A rod of 5 mm stainless wire links a crank to a forearm brace. Each of its two ends is bent into an eye that closes round a bearing, and that bearing is your part; with ten braces a year we need twenty.

The pin through it is stainless, 4.94 mm in diameter. Measured from the inner shoulder on the pin, the next shoulder or clip stands at 6.5 mm, and the part must stay free between them. The wire must not work its way off on the side away from the inner shoulder.

The rod pulls or pushes with up to 265 N while the joint swings slowly through up to 110°. The two pins may be out of line by 1.5°, and the part must allow that without binding. It runs dry, indoors, near sweating skin.

Slow swinging on a stainless pin, dry and near sweat, suits phosphor bronze. The part is round, so it is turned and drilled in one chucking, and its flange is faced in a second.

The neck is 7 mm across and 5 mm long, as long as the wire is thick, so that the eye closes on its full width. A flange of 10 × 1 mm keeps the wire from leaving on the far side. The total length of 6 mm leaves 0.5 mm of end play on the pin.

The bore is 5.1 mm, 0.16 mm over the pin. Chamfers of 0.5 mm at both mouths shorten the bearing length to 5 mm, so the bush can rock by 0.16 / 5, or 1.8°. The pressure is 265 / (5.1 × 5) = 10 MPa, which is light for bronze at this speed.

The part in CadQuery (millimetres):

```python
"""Eye bush."""

import cadquery as cq

EDGE = 0.3
BUSH_D, BUSH_L, BUSH_FLANGE_D, BUSH_FLANGE_T = 7, 6, 10, 1
EYE_BORE = 5.1
EYE_CHAMFER = 0.5


def flanged_bush(bore, outside, flange, length, mouth):
    r, neck = bore / 2, length - BUSH_FLANGE_T
    return [
        (r + mouth, 0),
        (outside / 2 - EDGE, 0),
        (outside / 2, EDGE),
        (outside / 2, neck),
        (flange / 2, neck),
        (flange / 2, length),
        (r + mouth, length),
        (r, length - mouth),
        (r, mouth),
    ]


def eye_bush_outline():
    return flanged_bush(EYE_BORE, BUSH_D, BUSH_FLANGE_D, BUSH_L, EYE_CHAMFER)


outline = eye_bush_outline()

result = cq.Workplane("XZ").polyline(outline).close().revolve(360, (0, 0, 0), (0, 1, 0))
```
